Two microswitches on the side of an air cylinder need a removable cover that also carries their connector. Positions are from the cylinder's foot (z) and its centre line (y). Switches and solder tags fill y = ±18.5 and z = 17 to 56 mm; one switch's roller reaches down to z = 7.4 within 5 mm of the centre line. A loop of leads stands up to z = 76, and leads and clips need 25 mm of depth. The round connector screws in at y = 0, z = 32, with an M16 × 1.5 shank 7 mm long. A cable clip sits at y = -7.5, z = 45, facing the cylinder 20 mm from its face, held by an M3 × 8 screw. M3 × 30 screws fit threads at y = ±15, z = 10 and 87. The circuit has 50 V at most, the cylinder reaches 80 °C, and 400 covers are needed a year. Room is 60 × 100 × 40 mm.

At 400 a year I mill the cover from black acetal, which insulates, bears 80 °C and needs no mould.

The box is 44 × 87 mm and 28 mm deep. Its room is 39 mm wide, with 2.5 mm side walls, from z = 15 to 81. Below that only a nook 17 mm wide goes down to z = 6.8, for the low roller. The corners beside it stay solid and take the two lower screws. The heads are sunk 3.5 mm, so the M3 × 30 screws enter the cylinder by 5.5 mm.

The room is 25 mm deep, which leaves 3 mm of front wall. A pad 4 mm thick on the outside brings it to 7 mm, the full length of the connector's thread.

For the clip, a ledge 9 mm wide is left standing at 20 mm depth. Together with wall and pad it is 12 mm thick, enough for a blind M3 hole of 9 mm. Inner corners have 3.5 mm radii for the cutter, and grooves in the sides give a grip.

The model, in FreeCAD:

```python
"""Indicator housing. It lies on its open side: x is the brief's y, y is the brief's z, and z runs outward from the cylinder's face."""

import FreeCAD as App
import Part
from FreeCAD import Vector

BOX_W, BOX_Z, BOX_H, BOX_DEEP, BOX_R, BOX_WALL, BOX_PAD = 44, 5, 87, 28, 3, 2.5, (40, 68, 4)
BOX_GROOVE_ZS, BOX_GROOVE, BOX_SINK, SOCKET_Z = (32, 62), (1.6, 20, 1), 3.5, 32
BOX_SCREWS = [(y, z) for y in (-15, 15) for z in (10, 87)]
BOX_ROOM, BOX_ROOM_DEEP, BOX_NOOK_W, BOX_NOOK_WALL = (15, 81), 25, 17, 1.8
P_CLIP_Y, P_CLIP_Z = 7.5, 45  # the cable clip's screw, which sits at -P_CLIP_Y
BOX_LEDGE_W, BOX_LEDGE_DEEP, BOX_LEDGE_HOLE = 9, 20, 9
LEDGE_PLACE = (-P_CLIP_Y, P_CLIP_Z)


def round_uprights(solid, radius):
    return solid.makeFillet(radius, [e for e in solid.Edges if e.BoundBox.ZLength > 1])


def rounded_box(width, height, thickness, middle, z):
    box = Part.makeBox(width, height, thickness, Vector(-width / 2, middle - height / 2, z))
    return round_uprights(box, BOX_R)


def box_room(depth):
    x, nook_x = BOX_W / 2 - BOX_WALL, BOX_NOOK_W / 2
    low, high = BOX_ROOM
    nook_low = BOX_Z + BOX_NOOK_WALL
    points = [(-nook_x, nook_low), (nook_x, nook_low), (nook_x, low), (x, low),
              (x, high), (-x, high), (-x, low), (-nook_x, low)]
    outline = Part.makePolygon([Vector(*p, 0) for p in points + points[:1]])
    return round_uprights(Part.Face(outline).extrude(Vector(0, 0, depth)), 3.5)


def box_floor(depth):
    """The room's deepest part, which leaves a ledge for the cable clip"""
    r = BOX_LEDGE_W / 2
    x, y = LEDGE_PLACE
    a, b = Vector(-BOX_W, y - r, -1), Vector(x, y - r, -1)
    c, d = Vector(x, y + r, -1), Vector(-BOX_W, y + r, -1)
    ledge = Part.Wire([
        Part.makeLine(a, b),
        Part.Arc(b, Vector(x + r, y, -1), c).toShape(),
        Part.makeLine(c, d),
        Part.makeLine(d, a),
    ])
    floor = box_room(depth).cut(Part.Face(ledge).extrude(Vector(0, 0, depth + 2)))
    wall_x = BOX_WALL - BOX_W / 2
    corners = [e for e in floor.Edges
               if abs(e.CenterOfMass.x - wall_x) < 0.01
               and abs(abs(e.CenterOfMass.y - y) - r) < 0.01]
    return floor.makeFillet(3.5, corners)


middle, (pad_w, pad_h, pad_t) = BOX_Z + BOX_H / 2, BOX_PAD
housing = rounded_box(BOX_W, BOX_H, BOX_DEEP, middle, 0)
housing = housing.fuse(rounded_box(pad_w, pad_h, pad_t, middle, BOX_DEEP)).removeSplitter()
housing = housing.cut(box_room(BOX_LEDGE_DEEP))
housing = housing.cut(box_floor(BOX_ROOM_DEEP)).removeSplitter()

# M3, blind
housing = housing.cut(Part.makeCylinder(1.5, BOX_LEDGE_HOLE, Vector(*LEDGE_PLACE, BOX_LEDGE_DEEP)))
for y, z in BOX_SCREWS:
    housing = housing.cut(Part.makeCylinder(1.7, BOX_DEEP + 2, Vector(y, z, -1)))
    housing = housing.cut(Part.makeCylinder(3, BOX_SINK + 1, Vector(y, z, BOX_DEEP - BOX_SINK)))
# M16 x 1.5 for the socket
housing = housing.cut(Part.makeCylinder(8, BOX_DEEP + pad_t + 2, Vector(0, SOCKET_Z, -1)))
for s in (-1, 1):  # grip grooves
    for z in BOX_GROOVE_ZS:
        corner = Vector(s * BOX_W / 2 - BOX_GROOVE[2], z - BOX_GROOVE[0] / 2, 0)
        housing = housing.cut(Part.makeBox(2 * BOX_GROOVE[2], BOX_GROOVE[0], BOX_GROOVE[1], corner))

result = housing.removeSplitter()
Part.show(result)
```
